This bearing lets a telescope's saddle tilt on a die-cast trunnion, and grips the trunnion when the saddle's eye is clamped.

Datum: the cheek from which the trunnion stands out. The trunnion is 23.9 mm in diameter. The saddle's eye is bored 26 mm, begins 1 mm from the cheek and ends at 13 mm, where a separate washer lies on it. The eye is slit along its length: the slit lies to one side of the centre line and narrows with its casting draft, from 3.6 mm at the cheek end (sides 0.7 and 4.3 mm off the line) to 3.2 mm at the washer (0.9 and 4.1 mm). A clamp screw draws it shut by a few tenths.

The saddle must not rub on the cheek; a spring pushes it that way with 45 N. Clamped, the joint has to hold 4.6 Nm. The bearing must turn with the saddle. No grease, -10 to 40 °C. One per telescope, 30,000 a year.

Acetal runs dry on a painted or milled casting, and one moulding can serve as journal and thrust bearing. A 1 mm flange, 32 mm across, fills the space between cheek and saddle; a sleeve lines the eye and ends 12.8 mm from the cheek, 0.2 mm short of the washer.

The sleeve must close with the eye, so it has a 2 mm slit of its own. Its wall is an even 1 mm: bore and outside carry the same draft, so the sleeve lies straight once it is pressed between eye and trunnion.

Opposite that slit, a 2.2 mm rib stands in the eye's slit and turns the bush with the saddle. It leaves 1.4 mm for the eye to close. At a friction of 0.2, holding 4.6 Nm takes about 2 MPa over the gripped surface, which acetal bears easily.

CAD program (FreeCAD, mm):

```python
"""Tilt bush."""

from math import radians, tan

import FreeCAD as App
import Part
from FreeCAD import Vector

DRAFT = 1
WASHER_T = 1
TRUNNION_D = 24
EYE_BORE = 26
EYE_FACE = 13
CAP_SEAT = 33
SLIT = (-4, -1)  # nominal sides of the eye's slit, which its draft widens


def make_tilt_bush():
    """A slit liner with an even wall, which lies straight once it is fitted; its rib keys it in the slit of the saddle's eye."""
    length = EYE_FACE - 0.2
    washer_r = (CAP_SEAT - 1) / 2
    outer_r = (EYE_BORE + 0.1) / 2
    inner_r = (TRUNNION_D + 0.1) / 2
    slope = tan(radians(0.6))

    profile = Part.makePolygon([
        Vector(0, inner_r, 0),
        Vector(0, washer_r, 0),
        Vector(0, washer_r, WASHER_T),
        Vector(0, outer_r - WASHER_T * slope, WASHER_T),
        Vector(0, outer_r - length * slope, length),
        Vector(0, inner_r - length * slope, length),
        Vector(0, inner_r, 0),
    ])
    bush = Part.Face(profile).revolve(Vector(0, 0, 0), Vector(0, 0, 1), 360)

    x0, x1 = SLIT[0] + 0.4, SLIT[1] - 0.4
    y0, y1 = -14.5, -12.2
    rib_h = 6
    inset = rib_h * tan(radians(DRAFT))
    # The wedge narrows along its y, which is then turned up to z
    rib = Part.makeWedge(
        x0, WASHER_T, -y1, -y1 + inset, x0 + inset,
        x1, WASHER_T + rib_h, -y0, -y0 - inset, x1 - inset,
    )
    rib.rotate(Vector(0, 0, 0), Vector(1, 0, 0), 90)

    # The slit narrows towards the flange
    foot = 1 - length * tan(radians(0.5))
    slit = Part.Face(Part.makePolygon([
        Vector(-foot, 10, 0),
        Vector(foot, 10, 0),
        Vector(1, 10, length),
        Vector(-1, 10, length),
        Vector(-foot, 10, 0),
    ])).extrude(Vector(0, 8, 0))
    return bush.fuse(rib).cut(slit).removeSplitter()


result = make_tilt_bush()
Part.show(result)
```
